Each axis of a marking head finds its home position with a lever microswitch. This part hangs the switch at the home end of the slide's path, where the carriage runs onto its lever; the same part must serve both axes, turned over for the second.

It is fixed to the edge of an aluminium plate, 6 mm thick on one axis and 8 mm on the other. Datum: the first of two M4 threads on the edge's centreline; the second is 10 mm further along. The switch is 19.8 × 10.2 × 6.4 mm and stands upright on the bracket's broad face, on either side. Its two 2.35 mm holes are 9.5 mm apart, one above the other, with their midpoint 21.5 mm along and 16 mm below the datum. The bracket must clear the carriage, which at its end stop reaches 12.8 mm along from the datum; its top lies 7.5 mm below the datum on the 6 mm plate and 8.5 mm below it on the 8 mm one. The trip point must be adjustable by at least 0.5 mm each way along the edge. The lever's force is a newton or so. 600 a year.

A flat L does the job without a bend, and being flat it can simply be turned over for the other axis. The arm is 10 mm high and lies along the plate's edge; the leg is 10.5 mm wide and hangs down behind the switch. Overall it is 30.5 × 30.5 mm, with R1 corners. The L leaves the carriage its room: the arm's lower edge is 5.5 mm below the datum, 2 mm above the carriage on the 6 mm plate and 3 mm on the 8 mm one. The leg starts 14.5 mm along, 1.7 mm beyond the carriage at its end stop, and still 0.9 mm with the bracket set 0.8 mm towards it.

The arm has two slots instead of round holes, each 4.5 mm wide with 1.6 mm between end centres. That gives 0.8 mm of setting each way, and two screws in line keep the bracket level while it slides.

The switch is held by M2 screws, tapped into the leg so that there are no loose nuts on the far side. At 0.4 mm pitch the 2.5 mm thickness gives six turns, and in steel these small threads stand repeated switch changes. The blank is laser cut from DC01, drilled and tapped, tumbled and blackened.

The model, in build123d:

```python
"""Switch bracket."""

from build123d import *

CLEAR = {3: 3.4, 4: 4.5, 5: 5.5}  # ISO 273 medium
SWITCH_PITCH = 9.5
BRACKET_T, BRACKET_L, BRACKET_ARM, BRACKET_LEG, BRACKET_H, BRACKET_R = 2.5, 30.5, 10, 10.5, 30.5, 1
BRACKET_END, BRACKET_TOP, BRACKET_PITCH = 5.5, 4.5, 10
BRACKET_SETTING = 1.6  # slots under the screw heads set where the switch trips
SWITCH_ALONG, SWITCH_DOWN = 21.5, 16
BRACKET_HOLES = [(0, 0), (BRACKET_PITCH, 0)]
BRACKET_SWITCH_HOLES = [(SWITCH_ALONG, side * SWITCH_PITCH / 2 - SWITCH_DOWN) for side in (-1, 1)]


def rounded_outline(corners):
    """A face through (x, y, corner radius) points."""
    with BuildSketch() as outline:
        Polygon(*[(x, y) for x, y, _ in corners], align=None)
        for x, y, r in corners:
            if r:
                fillet(outline.vertices().sort_by_distance((x, y, 0))[0], r)
    return outline.sketch


def bracket_corners():
    x0, x1, arm, low = -BRACKET_END, BRACKET_L - BRACKET_END, BRACKET_TOP - BRACKET_ARM, BRACKET_TOP - BRACKET_H
    return [(x, y, BRACKET_R) for x, y in [(x0, arm), (x1 - BRACKET_LEG, arm), (x1 - BRACKET_LEG, low), (x1, low), (x1, BRACKET_TOP), (x0, BRACKET_TOP)]]


with BuildPart() as bracket:
    extrude(rounded_outline(bracket_corners()), amount=BRACKET_T)
    with BuildSketch():
        with Locations(*BRACKET_HOLES):
            SlotCenterToCenter(BRACKET_SETTING, CLEAR[4])
    extrude(amount=BRACKET_T, mode=Mode.SUBTRACT)
    with Locations(*BRACKET_SWITCH_HOLES):
        Hole(2 / 2)

result = bracket.part
```
